- Six buttons on a robot arm's cover each release one brake, and the axis may then drop. This part keeps elbows, tools and sacks off them, while a fingertip can still press one.
- Datum: middle of the button field, on the cover's outer face.
- Buttons at x = −24, 0 and 24, y = −18 and 18. Each has a rubber boot, 16 mm across at its foot and 4 mm high.
- The cover is 4 mm steel with two M4 threads at x = ±12, y = 0.
- Nearest screw heads on the cover, 10.5 mm across: at (54, −35) and (−9, −66).
- Knocks from passing sacks; powder dust.
- Yearly need: 1,000.

A plate with one hole per button does the job without moving parts. At 10 mm thick it stands 6 mm above the boots, so a flat object that lands on it can't reach a button. The holes are 18 mm: they clear the 16 mm boots by 1 mm all round and admit a fingertip. Between neighbours in a row 6 mm of metal is left, which also tells the finger where one button ends.

I laser-cut it from 6061 aluminium, which is light and doesn't rust where paint gets knocked off. The outline is 84 × 72 mm with 8 mm corners, 9 mm or more beyond every hole and clear of the cover's screw heads. The two 4.5 mm screw holes are drilled in a jig. They lie between the two rows, about 10 mm from the nearest finger holes, so the screws press the plate down in its middle.

The model, in FreeCAD:

```python
"""Button guard."""

import FreeCAD as App
import Part
from FreeCAD import Vector

CLEAR = {3: 3.4, 4: 4.5, 5: 5.5, 6: 6.6, 8: 9, 10: 11, 12: 13.5, 16: 17.5, 24: 26}


def drilled(at, d, depth):
    """Cutters for through holes, from 1 below the part to 1 above it."""
    return [Part.makeCylinder(d / 2, depth + 2, Vector(x, y, -1)) for x, y in at]


BUTTON_GRID = [(x, y) for y in (-18, 18) for x in (-24, 0, 24)]
BUTTON_GUARD, FINGER_HOLE, GUARD_SCREWS = (84, 72, 10), 18, [(-12, 0), (12, 0)]  # the buttons lie sunk in it

width, height, thickness = BUTTON_GUARD
guard = Part.makeBox(width, height, thickness, Vector(-width / 2, -height / 2, 0))
corners = [e for e in guard.Edges if e.BoundBox.ZLength > thickness / 2]
guard = guard.makeFillet(8, corners)

finger_holes = drilled(BUTTON_GRID, FINGER_HOLE, thickness)
screw_holes = drilled(GUARD_SCREWS, CLEAR[4], thickness)
guard = guard.cut(Part.makeCompound(finger_holes + screw_holes))

result = guard
Part.show(result)
```
